In a robot's elbow, ten thin lines leave a tube, pass over a motor and go out to one side. Give them something to be tied to, and keep them off the motor.
1. The part is screwed to an upright steel plate with two M3 threads, 36 mm apart on a level line.
2. The motor, 60 mm square with rounded corners, projects from the same plate. Its flat top lies 11.3 mm below the thread line and extends 47 mm back; its brake follows.
3. The tube's mouth begins 6.5 mm above the thread line. Nothing may stand in front of it.
4. The bundle is about 15 mm wide. It should be tied 50 to 60 mm behind the plate.
5. There is 67 mm of room behind the plate. Then come the motor's two plugs, which stand 10.5 mm above its flat top.
6. The lines twist as the forearm rolls, so edges must be smooth.
7. One per arm, 800 a year.

One bend gives both functions: an upright foot for the screws and a level tongue that lies between motor and lines. I laser cut it from 1.5 mm DC01 steel, tumble it to smooth the edges and zinc plate it.

The foot is 14 mm high with its holes 9.5 mm up, so it ends 4.5 mm above the thread line and stays below the tube's mouth. The tongue's underside then lies about 1.8 mm above the motor and does not touch it.

The tongue is 44 mm wide, which takes the two screws side by side, and 62 mm long, so it covers the motor's 47 mm body, reaches over the brake and ends 5 mm short of the plugs. Two slots of 6 by 2.5 mm, 54 mm from the plate and 35 mm apart, let a cable tie pass under the tongue and round the bundle.

The model, in CadQuery:

```python
"""Cable plate.

The foot lies against the steel plate at z = 0, and the tongue runs back from it along z.
y points up; y = 0 is the tongue's underside, 9.5 mm below the thread line.
"""

import cadquery as cq

CLEARANCE = {3: 3.4, 4: 4.5, 5: 5.5, 6: 6.6}
SHEET = 1.5
SHIELD_W = 44
SHIELD_FOOT = 14
SHIELD_L = 62
SHIELD_HOLES = [(-18, 9.5), (18, 9.5)]


def tie_slots(width, length):
    """Across and along a tongue: the slots for a cable tie."""
    return [(s * (width / 2 - 4.5), length - 8) for s in (-1, 1)]


width = SHIELD_W
foot = SHIELD_FOOT
length = SHIELD_L
holes = SHIELD_HOLES

piece = (
    cq.Workplane("YZ", origin=(-width / 2, 0, 0))
    .moveTo(foot, 0)
    .lineTo(foot, SHEET)
    .lineTo(2 * SHEET, SHEET)
    .tangentArcPoint((SHEET, 2 * SHEET), relative=False)
    .lineTo(SHEET, length)
    .lineTo(0, length)
    .lineTo(0, 2 * SHEET)
    .tangentArcPoint((2 * SHEET, 0), relative=False)
    .close()
    .extrude(width)
)
piece = piece.cut(
    cq.Workplane("XY").pushPoints(holes).circle(CLEARANCE[3] / 2).extrude(2 * SHEET)
)
piece = piece.cut(
    cq.Workplane("XZ")
    .pushPoints(tie_slots(width, length))
    .slot2D(6, 2.5, 90)
    .extrude(2 * SHEET, both=True)
)

result = piece
```
